- End wall of the box between a travelling deck and the column above it. Two per machine, 80 a year.
- Datum: deck top and the wall's middle. The deck is at height 0, a 25 mm flange rests on the wall at 394, and the two neighbouring walls stand 880 apart, inside to inside.
- The column's boom loads the box with 47 kN·m, bending in this wall's plane.
- Cables and hoses cross both end walls near the middle: within ±65, 140 to 195 above the deck.
- At one end, motor, pump and pendant leads also cross near -280 and +280, 140 to 220 above the deck. Hands must get in to lay them.
- At the other end two 12 mm bracket arms are welded on at ±200, from 84 to 339 above the deck.
- Rubber edging protects the cables.

An 880 × 394 plate fills the gap exactly and is welded all round. It is laser cut from 10 mm S355, and both ends use the same piece, so there is one drawing and no left or right.

A window of 140 × 100 with 20 mm corners, centred 170 above the deck, takes the middle bundle. Two 155 mm holes at ±280, 189 up, pass the other leads and a hand.

These openings lie at one height and leave 430 of the 880 width. Even if the two end walls took the whole moment alone, the stress there would be 47 × 10⁶ × 440 / (633 × 10⁶) = 33 MPa, so no edge stiffening is needed.

One compromise: at the bracket end, each hole cuts up to 3.5 mm under the arm's 12 mm foot. The weld on that side is interrupted for about 46 mm.

The model, in build123d:

```python
"""Pedestal side, lying flat: x runs along the wall from its middle, y is the height above the deck. The constants for heights count from the hall's floor."""

from collections import namedtuple
from build123d import *

Guide = namedtuple("Guide", "width height pitch screw grip sink block_w block_l block_h holes block_screw thread")
GUIDE_45 = Guide(45, 38, 105, 12, 21, 20, 86, 140, 70, 60, 10, 17)
BED = 4
CHOCK = 2
BEAM_TOP = 310
X_SEAT = BEAM_TOP + BED
PLATE = 25  # deck and flanges
PAD_H = 60
DECK_LOW = X_SEAT + GUIDE_45.block_h + CHOCK + PAD_H
DECK_TOP = DECK_LOW + PLATE
COLUMN_Y = 450
WALL = 10
SEAT_Z = 890
PEDESTAL_H, PEDESTAL_HOLE, PEDESTAL_HOLE_Z = SEAT_Z - PLATE - DECK_TOP, 155, 660
COLUMN_IN = COLUMN_Y - WALL
Z = Vector(0, 0, 1)
HANGING = (Align.CENTER, Align.CENTER, Align.MAX)


def top(z):
    return Plane.XY.offset(z)


def rect(x0, x1, y0, y1):
    return [(x0, y0), (x1, y0), (x1, y1), (x0, y1)]


def grid(xs, ys):
    return [(x, y) for x in xs for y in ys]


def profile(points, radius=0, on=Plane.XY):
    """A sketch of straight lines, its corners rounded."""
    with BuildSketch(on) as sketch:
        anticlockwise = sum(a[0] * b[1] - b[0] * a[1] for a, b in zip(points, [*points[1:], points[0]])) > 0
        Polygon(*(points if anticlockwise else points[::-1]), align=None)
        if radius:
            fillet(sketch.vertices(), radius)
    return sketch.sketch


def block(x0, x1, y0, y1, z0, z1, radius=0, mode=Mode.ADD):
    extrude(profile(rect(x0, x1, y0, y1), radius, top(z0)), z1 - z0, dir=Z, mode=mode)


def holes(d, points, depth, on):
    with Locations(*(Location(on) * Pos(*p) for p in points)):
        Cylinder(d / 2, depth, align=HANGING, mode=Mode.SUBTRACT)


def plate(outline, thickness, *drilled, windows=(), radius=0):
    """A cut plate on z = 0. drilled: (diameter, points); windows: (x0, x1, y0, y1, corner radius)."""
    with BuildPart() as part:
        extrude(profile(outline, radius), thickness, dir=Z)
        for *sides, corner in windows:
            block(*sides, 0, thickness, corner, Mode.SUBTRACT)
        for d, points in drilled:
            holes(d, points, thickness, top(thickness))
    return part.part


PEDESTAL_PORTS, PEDESTAL_WINDOW, PEDESTAL_WINDOW_Z = (340, 280), (140, 100, 20), DECK_TOP + 170  # holes, from the middle: 340 in the two neighbouring walls, 280 in this one; window: width, height, corner radius

(width, height, radius), middle = PEDESTAL_WINDOW, PEDESTAL_WINDOW_Z - DECK_TOP

result = plate(rect(-COLUMN_IN, COLUMN_IN, 0, PEDESTAL_H), WALL, (PEDESTAL_HOLE, grid((-PEDESTAL_PORTS[1], PEDESTAL_PORTS[1]), [PEDESTAL_HOLE_Z - DECK_TOP])), windows=[(-width / 2, width / 2, middle - height / 2, middle + height / 2, radius)])
```
